At the root of a folding net arm, this plate joins a 16 mm steel tube to an M6 pivot, limits the swing to 60° and gives a detent its rests. Taking the pivot as datum and the tube's direction as 0°, with angles counter-clockwise, the tube begins 14 mm out with its axis 8 mm off the plate's face; a fixed 8 mm stop sleeve stands at radius 28 mm and 215° when the arm is open, and a sprung 4.5 mm ball at radius 40 mm and 195°, both moving toward smaller angles as the arm folds. The arm must rest at 0°, 48° and 60° of fold and take 17.6 N m against the open stop; the pivot is clamped with 660 N over a 40 mm round face, and 6,000 plates are made a year.

All the functions lie in one plane, so a flat plate does the job: 4 mm S235, laser-cut and welded to the tube. A tongue 22 mm wide and 60 mm long gives 46 mm of overlap for the welds. Taken alone it has a section modulus of 323 mm³, and 17.6 N m makes 55 MPa.

An arc slot 8.4 mm wide is both stops in one. The sleeve meets one end when the arm is open and the other after 60°. At the open stop it presses with 17.6 / 0.028 = 630 N, 20 MPa on the slot's edge, with about 10 mm of plate beyond.

Three holes of 3.2 mm at 195°, 147° and 135° catch the ball, which sinks in by 0.7 mm. They and the pivot's 6.2 mm hole are drilled in a jig, since their edges and positions set the feel of the joint.

The part in CadQuery (millimetres):

```python
"""Arm plate. The slot's ends are the arm's two stops; the detent's ball drops into the three holes."""

import math
import cadquery as cq

ARM_ANGLE = 30
ARM_REST = 48
ARM_FOLD = 60
ARM_D = 16
JOINT_T = 4
JOINT_R = 20
TONGUE_L = 60
TONGUE_EDGE = 3
STOP_SLEEVE = (8, 1.4)
ARM_STOP = (28, 245)
DETENT = (40, 225)
DETENT_HOLE = 3.2


def polar(r, degrees, about=(0, 0)):
    return about[0] + r * math.cos(math.radians(degrees)), about[1] + r * math.sin(math.radians(degrees))


PIVOT_HOLE = 6.2
DETENT_HOLES = [polar(DETENT[0], DETENT[1] - ARM_ANGLE - fold) for fold in (0, ARM_REST, ARM_FOLD)]


def joint_plate(tongue, half, lobe):
    """A disc about the pivot, with a tongue along x for its tube and a lobe."""
    arm = (
        cq.Workplane("XY")
        .box(tongue, 2 * half, JOINT_T, centered=(False, True, False))
        .edges("|Z and >X")
        .fillet(3)
    )
    return cq.Workplane("XY").circle(JOINT_R).extrude(JOINT_T).union(arm).union(lobe)


def arc_slot(r, width, start, end):
    middle = (start + end) / 2
    inner, outer = r - width / 2, r + width / 2
    return (
        cq.Workplane("XY")
        .moveTo(*polar(outer, start))
        .threePointArc(polar(outer, middle), polar(outer, end))
        .threePointArc(polar(width / 2, end + 90, polar(r, end)), polar(inner, end))
        .threePointArc(polar(inner, middle), polar(inner, start))
        .threePointArc(polar(width / 2, start - 90, polar(r, start)), polar(outer, start))
        .close()
        .extrude(JOINT_T)
    )


stop_r, stop = ARM_STOP[0], ARM_STOP[1] - ARM_ANGLE
lobe = arc_slot(DETENT[0] - 8, 30, DETENT[1] - ARM_ANGLE - ARM_FOLD, stop)
past = math.degrees(0.2 / stop_r)
plate = (
    joint_plate(TONGUE_L, ARM_D / 2 + TONGUE_EDGE, lobe)
    .cut(arc_slot(stop_r, STOP_SLEEVE[0] + 0.4, stop - ARM_FOLD + past, stop - past))
    .faces(">Z")
    .workplane(origin=(0, 0, 0))
    .hole(PIVOT_HOLE)
    .pushPoints(DETENT_HOLES)
    .hole(DETENT_HOLE)
)

result = plate
```
